Fingers turn a captive M3 screw by this part, and it also stops the screw from leaving its card. With the screw raised, and heights from the board's top, the steel head has a 6.6 mm collar from 10.0 to 11.1 mm and is 5.8 mm across from there to 12 mm. Below it stands a fixed steel bush: a flange 7.3 mm across from 5.5 to 6.0 mm, a 6.1 mm neck under that, and a 7.3 mm seat up to 0.7 mm. A spring lifts the screw with about 2 N. The screw travels 4 mm down and must float 0.3 mm each way. The plastic must be V-0; make 50,000 a year.

The part has to grip the head for good and also reach under a flange that is wider than the neck below it. So PA6 V0 is moulded over the head with a straight skirt. Once the spring and bush are inside, the skirt's end is heat-formed inward.

The formed lip has a 6.7 mm bore and is 0.6 mm thick. That is 0.6 mm less than the flange, so it stays caught even at full float, and it has 0.3 mm of play around the neck. Its underside is at 4.9 mm raised and 0.9 mm pressed down, so it clears the seat by 0.2 mm. The skirt's 7.9 mm bore gives the same float around the flange with the screw raised; draft narrows this to about 0.25 mm at the bottom, where the thread has already caught.

Plastic above the collar takes the spring's push and the finger's. The cap's inner roof is 0.3 mm above the collar's underside, so the steel head seats on the bush first.

For grip, the 9.3 mm outside has 40 shallow flutes. They run along the mould's pull, so they need no slides.

The model, in FreeCAD:

```python
"""Cap. Moulded over the screw's diamond-knurled collar; the skirt is then heat-formed in under the ferrule's flange."""

import FreeCAD as App
import Part
from FreeCAD import Vector

TRAVEL = 4
CAP_D, SKIRT_D, CAP_Z, RIB_Z, CAP_TOP, CAP_EDGE, RIBS = 9.3, 9.1, 4.9, 6.8, 12, 0.7, 40
DISH_D, DISH_DEPTH = 7.6, 0.15
FLANGE_D = 7.3
FERRULE_D = 6.1
FLANGE_T = 0.5
FLOAT, LIP_T = 0.3, 0.6  # the screw floats each way to find its standoff
CAP_BORE, LIP_D = FLANGE_D + 2 * FLOAT, FERRULE_D + 2 * FLOAT
FERRULE_H = CAP_Z + LIP_T + FLANGE_T
HEAD_Z = FERRULE_H + TRAVEL
HEAD_D = 5.8
COLLAR_D = 6.6
COLLAR_T = 1.1
CAP_ROOF = HEAD_Z + 0.3

formed = True

collar = HEAD_Z + COLLAR_T
spare = LIP_T * (CAP_BORE**2 - LIP_D**2) / (SKIRT_D**2 - CAP_BORE**2)
lip = [(CAP_BORE / 2, CAP_Z + LIP_T), (LIP_D / 2, CAP_Z + LIP_T), (LIP_D / 2, CAP_Z), (SKIRT_D / 2, CAP_Z)]
dish = [(DISH_D / 2, CAP_TOP), (DISH_D / 2 - DISH_DEPTH, CAP_TOP - DISH_DEPTH), (HEAD_D / 2, CAP_TOP - DISH_DEPTH)]
straight = [(CAP_BORE / 2, CAP_Z - spare), (SKIRT_D / 2, CAP_Z - spare)]
profile = [(SKIRT_D / 2, RIB_Z), (CAP_D / 2, RIB_Z), (CAP_D / 2 - 0.06, CAP_TOP), *dish, (HEAD_D / 2, collar),
           (COLLAR_D / 2, collar), (COLLAR_D / 2, CAP_ROOF), (CAP_BORE / 2 - 0.05, CAP_ROOF), *(lip if formed else straight)]
points = [Vector(r, 0, z) for r, z in profile]
cap = Part.Face(Part.makePolygon(points + points[:1])).revolve(Vector(0, 0, 0), Vector(0, 0, 1), 360)
top_circles = [e for e in cap.Edges if isinstance(e.Curve, Part.Circle) and abs(e.Curve.Center.z - CAP_TOP) < 1e-6]
cap = cap.makeFillet(CAP_EDGE, [max(top_circles, key=lambda e: e.Curve.Radius)])

# flutes between the ribs
flute = Part.makeCone(0.28, 0.34, CAP_TOP - RIB_Z, Vector(CAP_D / 2 + 0.14, 0, RIB_Z))
flutes = [flute.rotated(Vector(0, 0, 0), Vector(0, 0, 1), i * 360 / RIBS) for i in range(RIBS)]

result = cap.cut(flutes).removeSplitter()
Part.show(result)
```
